- Carries three propeller blades on the face of a drone's motor. All positions are from the motor's axis.
- Motor face: a pilot of 3.96 diameter, 3.5 high, and two M3 threads 12 mm apart across the axis.
- Blades: each turns on a 5 mm spacer round an M3 bolt, at 17 mm radius and 120° apart. One bolt lies square to the line of the motor's two screws. The bolts come from the far side, through a second plate, and must find their thread in this part.
- At 5,600 rpm each blade pulls outward with about 500 N; motor torque peaks at 0.85 N m.
- The propeller must run true. Rain and grit.
- 1,200 a year.

The blade pull sets the material. The thread has to sit in the plate itself, so I take 7075, 4 mm thick, which gives each M3 bolt eight turns. Even if this plate took all 500 N of a blade, the section beside the bolt is (15 − 3) × 4 = 48 mm², or 10.4 MPa.

The outline is a triangle with its corners rounded to 6.5 mm about the bolts: full metal round each thread and little elsewhere. A flat plate like this is quick to laser cut.

A laser edge is not good enough for centring, so the 4 mm pilot hole is reamed and the three threads are made in a jig. The two motor screws only clamp and get 3.4 mm clearance holes; the pilot does the locating. Tumbling takes off the burrs before anodising.

CAD program (CadQuery, mm):

```python
"""Hub plate."""

import math
import cadquery as cq

M3_CLEAR = 3.4
PROP_PILOT, PROP_BOLTS = 4, 12  # 4 pilot and two M3 at 12
BLADE_PIVOT = 17
HUB_T, HUB_LOBE = 4, 6.5


def polar(r, angle):
    return (r * math.cos(math.radians(angle)), r * math.sin(math.radians(angle)))


HUB_BOLTS = [(0, -PROP_BOLTS / 2), (0, PROP_BOLTS / 2)]
BLADE_BOLTS = [polar(BLADE_PIVOT, 120 * k) for k in range(3)]

result = (
    cq.Workplane("XY")
    .polyline(BLADE_BOLTS)
    .close()
    .offset2D(HUB_LOBE)
    .extrude(HUB_T)
    .faces(">Z")
    .workplane(origin=(0, 0, 0))
    .hole(PROP_PILOT)
    .pushPoints(HUB_BOLTS)
    .hole(M3_CLEAR)
    .pushPoints(BLADE_BOLTS)
    .hole(3)
)
```
